A rotating drum in our pool robot sends the pump's water left, right or to the rear. The duct hood over it is open underneath, and this part closes it.

Datum is the drum's axis and the hood's lower face. The drum is 86.2 mm across there and turns. The hood's walls are 2.4 mm thick. Inside them, two side ducts slant rearward from the drum: 36 mm to each side they reach from 26 mm ahead of the axis to 26 mm behind it, from 104 mm on they run from 9.5 to 48.5 mm behind it, and they end at 118 mm; the rear duct is 56 mm wide up to 29 mm behind the axis, widens to 95.6 mm at 48 mm and ends 59.8 mm behind the axis, where another part swings past. Round the drum the hood is 93 mm across. It has screw ears, 11 mm wide, at 82 mm to each side and 14 mm ahead, and at 58 mm to each side and 46 mm behind. Under each stands a post, 7.4 mm across, with its top 3 mm below datum, cored for a 3.5 mm screw. Gears turn from 11.5 mm down. Pressure is 0.05 bar; 20,000 a year.

The hood and the posts leave exactly 3 mm, so this is a flat plate of that thickness, clamped between them by the hood's own screws. At 0.05 bar a side duct pushes on it with only some 16 N.

Its outline follows the outside of the hood's walls, so the whole rim is meant to seal without any gasket. It ends flush at the three duct mouths.

A plain plate would be too limp for that. The end of a side duct lies 49 mm beyond the line through its two screws, and in ASA of 2200 MPa it would sag there by 0.005 x 39 x 49⁴ / (8 x 2200 x 99) = 0.6 mm. So ribs 1.8 mm thick and 5 mm deep run under the long edges of both side ducts. With their draft they raise the 99 mm⁴ to 370 mm⁴, and the sag falls to 0.17 mm. That opens some 0.4 x 2 x 49 x 0.17 + 39 x 0.17 = 13 mm² along the edges and at the mouth, against 0.3 x π x 86.5 = 82 mm² round the drum.

Behind the drum, the rear duct's floor alone would stop 2.3 mm short of the ears of the two rear screws, and hang only on the rim of the drum's hole, by a neck 3.3 mm wide and about 4 mm long at each side. Some 10 N press on it 19 mm behind these necks and would turn it by at least 10 x 19 / 2 x 4 / (2200 x 7.4) = 0.023 rad, which would lower its rear edge, 30 mm behind them, by 0.7 mm. So the plate is filled in between that floor and both ears, and the rear screws hold it. Two more such ribs stiffen it there, one from one rear screw's collar to the other's and one under the rear edge. Even if these screws, 116 mm apart, only propped the plate, its middle would sag by 5 x 10 x 116³ / (384 x 2200 x 270) = 0.34 mm, but by less than 0.1 mm under the duct's walls, 9 mm from the screws. Ends that are firmly clamped would cut this to a fifth. All ribs end 3.5 mm above the gears.

The drum's hole is 86.8 mm, which leaves 0.3 mm all round. That is the main leak, so I keep it as small as moulded parts that turn allow. The plate slips over the drum from above.

Round each screw hole a collar, 2 mm deep, fits over the top of the post with 0.2 mm to spare. The collars centre the plate on the drum before any screw goes in, and stay well above the gears. ASA matches what a wet, stiff plate needs, and the mould is two plain halves that part at half the thickness.

CAD program (build123d, mm):

```python
"""Manifold floor, drawn where it sits in the robot: the drum's axis is at x = 0, y = 68, the hood's lower face at z = 184; y runs rearward, z up."""

import math
from build123d import *

DRAFT = 1.0
PLAY = 0.3  # between moulded faces that run or slide
CLEAR = {2.9: 3.3, 3.5: 3.9, 4.2: 4.6, 3: 3.4, 4: 4.5}
BOSS = {2.9: 6.2, 3.5: 7.4, 4.2: 8.6}
PUMP_AXIS = (0, 68)
DRUM_R = 43
MANIFOLD_Z = 184
ARM_END = 118
ARM_Y = (78, 116)
FLOOR_END = 127.75
RIB_T, RIB_DEEP = 1.8, 5  # under the plate; they end 3.5 mm above the gears
MANIFOLD_POSTS = [(-82, 54), (82, 54), (-58, 114), (58, 114)]


def spot(axis, u, v, h):
    """The point at h along an axis; u and v are the other two coordinates in their order."""
    return Vector({"x": (h, u, v), "y": (u, h, v), "z": (u, v, h)}[axis])


def rect(u0, u1, v0, v1, r=0):
    return [(u0, v0, r), (u1, v0, r), (u1, v1, r), (u0, v1, r)]


def both(half):
    """A whole outline from the half that begins and ends on the middle plane."""
    flat = lambda end, near: [] if end[1] == near[1] else [(*end[:2], end[2] if len(end) > 2 else 400)]
    return [*flat(half[0], half[1]), *half[1:-1], *flat(half[-1], half[-2]), *((-p[0], *p[1:]) for p in half[-2:0:-1])]


def outline(corners, h=0, axis="z", grow=0):
    """A closed wire through corners (u, v) or (u, v, radius), moved outward by grow."""
    points = [Vector(*c[:2]) for c in corners]
    turn = math.copysign(1, sum(a.cross(b).Z for a, b in zip(points, points[1:] + points[:1])))
    runs = []
    for k, here in enumerate(points):
        come, go = (here - points[k - 1]).normalized(), (points[(k + 1) % len(points)] - here).normalized()
        bend = math.atan2(come.cross(go).Z, come.dot(go))
        out = Vector(come.Y + go.Y, -come.X - go.X).normalized() * turn
        here += out * (grow / math.cos(bend / 2))
        convex = math.copysign(1, bend * turn)
        if len(corners[k]) > 2 and corners[k][2] and abs(bend) > 1e-4:
            r = max(corners[k][2] + grow * convex, 0.2)
            reach = r * math.tan(abs(bend) / 2)
            run = [here - come * reach, here - out * (convex * r * (1 / math.cos(bend / 2) - 1)), here + go * reach]
        else:
            run = [here]
        runs.append([spot(axis, p.X, p.Y, h) for p in run])
    edges = []
    for run, following in zip(runs, runs[1:] + runs[:1]):
        edges += [Edge.make_three_point_arc(*run)] if len(run) > 1 else []
        edges.append(Edge.make_line(run[-1], following[0]))
    return Wire(edges)


def slope(length, draft):
    return abs(length) * math.tan(math.radians(draft))


def slab(corners, start, end, axis="z", draft=DRAFT, grow=0):
    """An outline extruded from start to end; it narrows on the way by its draft."""
    if not draft:
        return Solid.extrude(Face(outline(corners, start, axis, grow)), spot(axis, 0, 0, end - start))
    return Solid.make_loft([outline(corners, start, axis, grow), outline(corners, end, axis, grow - slope(end - start, draft))], ruled=True)


def block(x0, x1, y0, y1, z0, z1):
    return slab(rect(x0, x1, y0, y1), z0, z1, draft=0)


def post(at, d, start, end, axis="z", draft=DRAFT):
    """A round pin, d across at start."""
    base = Plane(spot(axis, *at, start), z_dir=spot(axis, 0, 0, end - start))
    if not draft:
        return Solid.make_cylinder(d / 2, abs(end - start), base)
    return Solid.make_cone(d / 2, d / 2 - slope(end - start, draft), abs(end - start), base)


def turned(profile, at=(0, 0), axis="z", grow=0):
    """A profile (radius, height) revolved about an axis."""
    solid = Solid.revolve(Face(outline(profile, 0, "y", grow)), 360, Axis.Z)
    return solid.moved(Plane(spot(axis, *at, 0), z_dir=spot(axis, 0, 0, 1)).location)


def ring(inner, outer, start, end, at=(0, 0), axis="z", draft=DRAFT):
    """A tube wall between two diameters, which thins from start to end."""
    lean = slope(end - start, draft)
    return turned([(inner / 2, start), (outer / 2, start), (outer / 2 - lean, end), (inner / 2 + lean, end)], at, axis)


def holes(places, d, start, end, axis="z"):
    return [post(at, d, start, end, axis, 0) for at in places]


def cut(solids):
    add(solids, mode=Mode.SUBTRACT)


def trim(solid):
    add(solid, mode=Mode.INTERSECT)


ARM_PLAN = both([(0, 42), (36, 42, 20), (ARM_END - 14, ARM_Y[0] - 0.5, 10), (140, ARM_Y[0] - 0.5), (140, ARM_Y[1] + 0.5), (ARM_END - 14, ARM_Y[1] + 0.5, 10), (36, 94, 20), (0, 94)])
MOUTH_PLAN = both([(0, 80), (28, 80), (28, 97, 10), (47.8, 116), (47.8, 135), (0, 135)])


def manifold_ears(start, end):
    return [slab([(x - 5.5, y + way * 5.5, 5), (x + 5.5, y + way * 5.5, 5), (x + 5.5, y - way * 26), (x - 5.5, y - way * 26)], start, end, draft=0) for (x, y), way in zip(MANIFOLD_POSTS, (-1, -1, 1, 1))]


low = MANIFOLD_Z - 3
foot = low - RIB_DEEP
(left, rear), (right, _) = MANIFOLD_POSTS[2:]  # the rear screws
with BuildPart() as ribs:
    add(slab(ARM_PLAN, low, foot, grow=2.4))
    cut([slab(ARM_PLAN, low + 1, foot - 1, draft=-DRAFT, grow=2.4 - RIB_T), block(-40, 40, 0, 140, foot - 1, low + 1)])  # leaves the long edges of the side ducts
    add([slab(rect(left + 5, right - 5, rear - RIB_T / 2, rear + RIB_T / 2), low, foot), slab(rect(-50, 50, FLOOR_END - RIB_T, FLOOR_END), low, foot)])  # from collar to collar, and under the rear edge
with BuildPart() as floor:
    add([slab(ARM_PLAN, low, MANIFOLD_Z, draft=0, grow=2.4), slab(MOUTH_PLAN, low, MANIFOLD_Z, draft=0, grow=2.4), post(PUMP_AXIS, 2 * DRUM_R + 7.4, low, MANIFOLD_Z, draft=0), *manifold_ears(low, MANIFOLD_Z)])
    add([slab(rect(left, right, 94, rear + 5.5), low, MANIFOLD_Z, draft=0), *ribs.solids()])  # joins the rear duct's floor to the ears of the rear screws
    trim(block(-ARM_END, ARM_END, 0, FLOOR_END, 170, 190))
    add([ring(BOSS[3.5] + 0.4, 11, low, low - 2, at, draft=0) for at in MANIFOLD_POSTS])
    cut([*holes([PUMP_AXIS], 2 * (DRUM_R + 0.1 + PLAY), 170, 190), *holes(MANIFOLD_POSTS, CLEAR[3.5], 170, 190)])

result = floor.part
```
